Design the moving closure of our vacuum slit gates. It rises 60 mm on a stem and seals a slit 240 x 47 mm without rubbing.

Datum is the slit's middle, on the stem's axis. The seat looks down. Its rear run, 4.5 mm behind the axis, lies 30 above datum over ±118, then falls at 60° to datum level (8 mm bends). Its front run, 13.5 before, mirrors that below. A bonded 3 mm cord on the closure must be squeezed to 2.4 all along.

Two 7 mm PEEK stop plugs stand at ±144, 4.5 before the axis, their feet 9 below datum. The stem's M10 stud ends 24 below datum. The recess is 308 long, from 18.8 before the axis to 8.8 behind, with 6 mm corners. The bonnet lies 100 below datum, with a sink 22 mm wide and 7 deep for the stem's 5 mm lock nut, which sits under the closure's foot.

The stem pushes with 1870 N, air sideways with 1.65 kN. Chlorine is present. 40 a year.

To meet the seat head on, the wedge's upper edges follow it at a constant 2.4 mm, the height of the squeezed cord. The rear part is 16 mm thick and rises over the slit. A ledge 10 mm thick in front passes under it. Both edges are milled in one set-up, because any step between them would change the squeeze.

The wedge is 306 mm long and 26 thick, which leaves 1 mm at each end of the recess and 0.8 at each side. Its foot is 39 mm below datum, so when open it stops 1 mm above the bonnet, with its cord 5.9 below the slit.

If the stops at ±144 took the whole push, 935 N x 144 mm gives 135 N m. The 45.6 mm of height above the tapped hole, 16 thick, alone carry that at 24 MPa. If all the air's push bore on the middle, 825 N x 144 mm would bend the same section the thin way with 119 N m, at 61 MPa. Together that is 85 MPa, and 6061-T6 yields at about 275, so it is ample. It is hard anodised against chlorine.

The plug sockets are 6.95 mm, a press fit.

CAD program (OpenSCAD, mm):

```openscad
// Gate wedge. With the stem drawn down, it is screwed down to within a turn of the bonnet, set parallel to the bonnet's edge, and locked by its nut.

$fn = 96;
eps = 0.01;

PITCH = 1.5;  // of the M10 stem thread
WEDGE_HALF = 153;
WEDGE_T = 16;
WEDGE_LEDGE = 10;
WEDGE_H = 39;
SEAT_HALF = 118;
SEAT_Z = 30;
SEAT_ANGLE = 60;
SEAT_BEND = 8;
SEAT_R = 6;
BEAD_GAP = 2.4;
BEAD_Y = [-13.5, 4.5];
GATE_STOPS = [for (x = [-144, 144]) [x, (BEAD_Y[0] + BEAD_Y[1]) / 2, 0]];
GATE_STOP_D = 7;
GATE_STOP_FOOT = -9;
GATE_STOP_FIT = 0.05;
STEM_THREAD = 10;
STEM_STUD = 15;

// The arc of radius r that rounds the corner p on the way from a to b.
function bend(a, p, b, r) =
    let (
        u = (a - p) / norm(a - p),
        v = (b - p) / norm(b - p),
        half = acos(u * v) / 2,
        c = p + (u + v) / norm(u + v) * r / sin(half),
        s = p + u * r / tan(half) - c,
        start = atan2(s[1], s[0]),
        sweep = sign(cross(p - a, b - p)) * (180 - 2 * half),
        n = ceil($fn * abs(sweep) / 360)
    )
    [for (i = [0 : n]) c + r * [cos(start + sweep * i / n), sin(start + sweep * i / n)]];

// A run of the seat as (x, z), over (1) or under (-1) the slit, or the line that far below it.
function seat_line(side, end, drop = 0) =
    let (
        crown = SEAT_HALF - side * drop * tan(SEAT_ANGLE / 2),
        level = side * SEAT_Z - drop,
        top = [crown, level],
        foot = [crown + SEAT_Z / tan(SEAT_ANGLE), -drop],
        last = [end, -drop],
        half = concat(
            bend([0, level], top, foot, SEAT_BEND - side * drop),
            bend(top, foot, last, SEAT_BEND + side * drop),
            [last]
        )
    )
    concat([for (i = [len(half) - 1 : -1 : 0]) [-half[i][0], half[i][1]]], half);

// A block between three spans; r rounds the edges that run along z.
module block(x, y, z, r) {
    translate([x[0], y[0], z[0]])
        linear_extrude(z[1] - z[0])
            offset(r) offset(delta = -r)
                square([x[1] - x[0], y[1] - y[0]]);
}

// All that lies under one run of the seat, from the front backwards.
module step(side, half, drop, front, thick) {
    translate([0, front + thick, 0])
        rotate([90, 0, 0])
            linear_extrude(thick)
                polygon(concat(
                    seat_line(side, half + 1, drop),
                    [[half + 1, -WEDGE_H], [-half - 1, -WEDGE_H]]
                ));
}

// All that lies under both runs of the seat, down to the wedge's foot.
module stepped(half, drop) {
    intersection() {
        union() {
            step(1, half, drop, -WEDGE_T / 2, WEDGE_T);
            step(-1, half, drop, -WEDGE_T / 2 - WEDGE_LEDGE, WEDGE_LEDGE + eps);
        }
        block([-half, half], [-WEDGE_T / 2 - WEDGE_LEDGE, WEDGE_T / 2], [-WEDGE_H, WEDGE_H], SEAT_R);
    }
}

// A blind thread going up, and the tap drill's run beyond it.
module tap(d, depth) {
    translate([0, 0, -eps]) {
        cylinder(d = d, h = depth + eps);
        cylinder(d = d - PITCH, h = depth + 2 * PITCH + eps);
    }
}

difference() {
    stepped(WEDGE_HALF, BEAD_GAP);
    translate([0, 0, -WEDGE_H])
        tap(STEM_THREAD, STEM_STUD + 3);
    for (p = GATE_STOPS)
        translate([p[0], p[1], GATE_STOP_FOOT])
            cylinder(d = GATE_STOP_D - GATE_STOP_FIT, h = -GATE_STOP_FOOT);
}
```
